A bracket on a robot's carriage holds the moving end of the cable chain. One side of it is still open, and your piece closes that side. It rides at up to 2 m/s, in chips and coolant mist, and should also stiffen the bracket.

Datum: the top edge of the bracket's side lip, straight below the front end of a sheet hood. The lip is 3 mm steel sheet and runs 317 mm back from there. The hood lies over the opening. Its inner face rises from 49 mm above the datum to 204 mm at 155 mm back, then runs level to the rear end.

Three M8 cap screws with 13 mm heads hold the bracket to the carriage. They are put in and tightened straight through this side, at 192, 242 and 292 mm back and 174 mm up. One per robot, 200 a year.

A flat plate does this, standing on the lip in the same plane and meeting the hood along its slope and top. It ties lip and hood into a closed box, which is far stiffer than either sheet edge alone.

I take 3.04 mm S235, to match the lip, so that the two edges weld evenly. The outline is 317 × 204 mm with the front upper corner cut at 45° under the hood. All its edges are straight, and a laser cuts them and the holes in one pass.

The three holes are 16 mm, in line with the M8 screws. A 13 mm head passes with 1.5 mm all round, and the hex key follows it. The heads end up 269 mm in from the plate's outer face, so the 6 mm key needs a straight shank of 300 mm. The rearmost hole keeps 17 mm of metal to the edge.

The part in build123d (millimetres):

```python
"""Bracket cheek, in the robot's coordinates: the brief's datum, on the lip's outer face, lies at X -747, Y -797, Z 211. Back is +Y, up is +Z."""

from math import atan2, cos, pi, radians, sin
from typing import NamedTuple
from build123d import *

CUT = Mode.SUBTRACT
LEAD_IN, REAMER_ROOM = 0.8, 1.5
METRIC = {3: (0.5, 3.4, 6.5, 5.5, 2.5), 4: (0.7, 4.5, 8, 7, 3), 5: (0.8, 5.5, 10, 8.5, 4), 6: (1, 6.6, 11, 10, 5), 8: (1.25, 9, 15, 13, 6),
          10: (1.5, 11, 18, 16, 8), 12: (1.75, 13.5, 20, 18, 10), 16: (2, 17.5, 26, 24, 14), 20: (2.5, 22, 33, 30, 17), 24: (3, 26, 40, 36, 19)}


class Hole(NamedTuple):
    """Round cuts that go in from the face at level, which looks along way."""
    kind: str  # drill, sink (flat bottom), cone (countersunk), ream, tap, bore (with a lead-in), seat (bored, too deep for a lead-in)
    way: str
    level: float
    spots: tuple
    d: float
    depth: float
    above: float = 0  # metal that stands over the level
    core: float = 0  # the opening that a bore starts from, or the hole under a cone
    pitch: float = 0  # a fine thread


def sign(way):
    return -1 if way[0] == "-" else 1


def point(way, level, spot=(0, 0)):
    u, v = spot
    return Vector({"X": (level, u, v), "Y": (u, level, v), "Z": (u, v, level)}[way[-1]])


def toward(way):
    return point(way, sign(way))


def on(way, level, spot=(0, 0), turn=0):
    """A place whose z looks along way, and whose x lies at the angle turn in the sketch across it."""
    return Location(Plane(point(way, level, spot), x_dir=point(way, 0, polar(1, turn)), z_dir=toward(way)))


def across(axis, level):
    return {"X": Plane.YZ.offset(level), "Y": Plane.XZ.offset(-level), "Z": Plane.XY.offset(level)}[axis]


def polar(radius, angle, centre=(0, 0)):
    return centre[0] + radius * cos(radians(angle)), centre[1] + radius * sin(radians(angle))


def grid(us, vs):
    return tuple((u, v) for u in us for v in vs)


def row(first, pitch, count):
    return tuple(first + pitch * k for k in range(count))


def both(value, middle=0):
    return middle - value, middle + value


def outline(plane, corners):
    """A sketch through corners (u, v) or (u, v, radius)."""
    if sum(a[0] * b[1] - a[1] * b[0] for a, b in zip(corners, [*corners[1:], corners[0]])) < 0:
        corners = corners[::-1]
    with BuildSketch(plane) as sketch:
        Polygon(*[c[:2] for c in corners], align=None)
        for u, v, radius in (c for c in corners if len(c) > 2 and c[2]):
            fillet(sketch.vertices().sort_by_distance((u, v, 0))[0], radius)
    return sketch.sketch


def prism(axis, start, end, corners, mode=Mode.ADD):
    return extrude(outline(across(axis, start), corners), end - start, dir=toward(axis), mode=mode)


def spun(axis, profile, spot=(0, 0), mode=Mode.ADD):
    """A profile of (diameter, level) revolved about the axis through spot."""
    origin, radial = point(axis, 0, spot), point(axis, 0, (1, 0))
    plane = Plane(origin, x_dir=radial, z_dir=radial.cross(toward(axis)))
    return revolve(outline(plane, [(c[0] / 2, *c[1:]) for c in profile]), Axis(origin, toward(axis)), mode=mode)


def pattern(tool, places, mode=CUT):
    add([place * tool for place in places], mode=mode)


def pitch_of(hole):
    return hole.pitch or METRIC[hole.d][0]


def tap_drill(hole):
    """Diameter and depth of the hole under a thread."""
    return round(hole.d - pitch_of(hole) + 0.01, 1), hole.depth + 2 * pitch_of(hole)


def drill(holes):
    for hole in holes:
        side = [(hole.d, hole.above), (hole.d, -hole.depth)]
        if hole.kind == "bore":
            side = [(hole.d + 2 * LEAD_IN, 0), (hole.d, -LEAD_IN), side[1]]
        if hole.kind == "cone":
            side = [side[0], (hole.core, (hole.core - hole.d) / 2), (hole.core, -hole.depth)]
        if hole.kind == "tap":
            core, depth = tap_drill(hole)
            side += [(core, -hole.depth), (core, -depth)]
        if hole.kind == "ream":
            side[1] = hole.d, -hole.depth - REAMER_ROOM
        tool = spun("Z", [(0, side[0][1]), *side, (0, side[-1][1] - 0.3 * hole.d * (hole.kind == "ream"))], mode=Mode.PRIVATE)
        pattern(tool, [on(hole.way, hole.level, spot) for spot in hole.spots])


class Screws(NamedTuple):
    """A set of screws through the joint face at level; their heads lie toward way, grip from that face and sink deep."""
    d: int
    length: int
    way: str
    level: float
    spots: tuple
    grip: float
    sink: float = 0
    through: float = 0  # the thickness of a piece that is tapped right through
    flush: bool = False  # countersunk, ISO 10642

    @property
    def seat(self):
        return self.level + sign(self.way) * self.grip

    @property
    def holes(self):
        if self.flush:
            return [Hole("cone", self.way, self.seat, self.spots, 2.24 * self.d, self.grip, core=METRIC[self.d][1])]
        top = self.seat + sign(self.way) * self.sink
        sunk = [Hole("sink", self.way, top, self.spots, METRIC[self.d][2], self.sink)] if self.sink else []
        return [*sunk, Hole("drill", self.way, self.seat, self.spots, METRIC[self.d][1], self.grip)]

    @property
    def taps(self):
        return [Hole("tap", self.way, self.level, self.spots, self.d, self.through or round(self.length - self.grip + 1.5 * METRIC[self.d][0] + 0.5))]


class Fold(NamedTuple):
    """Sheet folded along axis. line is one face of it; the metal lies to the left of that line."""
    axis: str
    start: float
    end: float
    thickness: float
    line: tuple

    @property
    def radius(self):
        return round(1.3 * self.thickness, 1)

    @property
    def headings(self):
        return [atan2(b[1] - a[1], b[0] - a[0]) for a, b in zip(self.line, self.line[1:])]

    @property
    def bends(self):
        return [(b - a + pi) % (2 * pi) - pi for a, b in zip(self.headings, self.headings[1:])]


PLATE_HALF = 465
PLATE_TOP = 415
CHAIN_X = -626
CHAIN_HEAD = -800
TROUGH_X, TROUGH_LOW, TROUGH_Y = both(121, CHAIN_X), 171, (CHAIN_HEAD - 85, -480)
TROUGH = Fold("Y", *TROUGH_Y, 3.04, ((TROUGH_X[0], TROUGH_LOW + 40), (TROUGH_X[0], TROUGH_LOW), (TROUGH_X[1], TROUGH_LOW), (TROUGH_X[1], PLATE_TOP)))
HOOD = Fold("X", *TROUGH_X, 2.66, ((CHAIN_HEAD + 3, 260), (CHAIN_HEAD + 158, PLATE_TOP), (TROUGH_Y[1], PLATE_TOP)))
HANGER = Fold("Y", -630, TROUGH_Y[1], 4.76, ((TROUGH_X[1], 190), (-PLATE_HALF, 190), (-PLATE_HALF, PLATE_TOP - 4), (TROUGH_X[1], PLATE_TOP - 4)))
HANGER_SCREWS = Screws(8, 20, "-X", -PLATE_HALF, grid(row(-605, 50, 3), [385]), HANGER.thickness)
DRIVER_HOLES = [Hole("drill", "+X", TROUGH_X[1], HANGER_SCREWS.spots, 16, TROUGH_X[1] - TROUGH_X[0])]  # to the hanger's screws


def plate(axis, start, end, corners, holes=()):
    with BuildPart() as part:
        prism(axis, start, end, corners)
        drill(holes)
    return part.part


lip = TROUGH.line[0][1]

result = plate("X", TROUGH_X[0], TROUGH_X[0] + TROUGH.thickness, (*HOOD.line, (TROUGH_Y[1], lip), (HOOD.line[0][0], lip)), DRIVER_HOLES)
```
